Something must keep a 16 g motor pressed forward in the neck of its gearbox while a school robot is shaken and dropped, yet come off by hand for repair. Measured from the motor's front face, the motor is 25 mm long with a tail boss to 27, from which a 2 mm shaft end sticks out; the neck has flat sides 17.4 mm apart, each with a hook post 4 wide and 2 long that starts at 5.5 and leaves 1.7 mm under its lip. Solder terminals stand out of one flat side at 23, 5.8 mm to either side of the middle, and must stay free, and 10,000 are needed each year. A cable tie at 18 binds the leads and the strap to the motor; it is cut before the strap comes off.

An elastic band takes up the motor's length tolerance, which a rigid clip would not. I cut it flat from 1.5 mm silicone sheet on a steel-rule die, and it bends round the motor when hooked on. At 1.5 mm it slips under the 1.7 mm lip.

The band is 9 mm wide, so its edges pass about 1 mm inside the terminals. Each end widens to 11 mm round an eye of 4 by 5 mm, which leaves 3 mm of rubber on every side of the opening. A 3 mm hole at the tail clears the turning shaft end.

The strap is made 0.7 mm short at each eye and again round the tail. In 60 Shore A silicone I expect that to give about 4% of stretch and, from two arms of 13.5 mm² at a modulus of 3.6 MPa, 4 N on the motor, some 25 times its weight. Both figures need a test. A harder drop can pull the motor back a little, and the strap then draws it home.

The part in CadQuery (millimetres):

```python
"""Motor strap. Lies round the motor's tail, with an eye on each hook.

Drawn bent but unstretched. X runs toward the tail; the motor's front face lies at X = 28.
"""

import cadquery as cq

BOX_W = 18.8
NECK_W = 17.4
HOOK_X = 33.5
MOTOR_X = 28
MOTOR_L = 25
TAIL_L = 2
ROTOR_SHAFT = 2
STRAP_T, STRAP_W, STRAP_WEB, STRAP_BEND, EYE_L, EYE_W = 1.5, 9, 3, 2.5, 4, 5
STRAP_SLANT = 4  # the taut strap runs at 45 degrees from the end cap's corner to the edge of the tail boss
STRAP_PULL = 0.7  # the soft strap, 60 Shore A, is so much short at its eyes and again round the tail: 4% stretch, 4 N on the motor
EYE_X = HOOK_X + STRAP_PULL
STRAP_BACK = MOTOR_X + MOTOR_L + TAIL_L - STRAP_PULL

tip, inside = EYE_X - STRAP_WEB, NECK_W / 2
tab_l, tab_w = EYE_L + 2 * STRAP_WEB, EYE_W + 2 * STRAP_WEB
room = (
    cq.Workplane("XY")
    .box(STRAP_BACK, 2 * tab_w, 2 * inside, centered=(False, True, True))
    .edges(">X and |Y")
    .chamfer(STRAP_SLANT)
    .edges("|Y")
    .fillet(STRAP_BEND)
)
band = (
    cq.Workplane("XY")
    .box(STRAP_BACK, STRAP_W, 2 * BOX_W, centered=(False, True, True))
    .translate((tip, 0, 0))
)
tab = (
    cq.Workplane("XY")
    .box(tab_l, tab_w, 2 * BOX_W, centered=(False, True, True))
    .edges("|Z")
    .fillet(1)
    .translate((tip, 0, 0))
)
eye = (
    cq.Workplane("XY")
    .box(EYE_L, EYE_W, 3 * BOX_W, centered=(False, True, True))
    .translate((EYE_X, 0, 0))
)
shaft_hole = (
    cq.Workplane("YZ")
    .workplane(offset=STRAP_BACK - 1)
    .circle((ROTOR_SHAFT + 1) / 2)
    .extrude(STRAP_T + 2)
)
strap = (
    room.faces("|Y")
    .shell(STRAP_T)
    .intersect(band.union(tab).cut(eye))
    .cut(shaft_hole)
)

result = strap
```
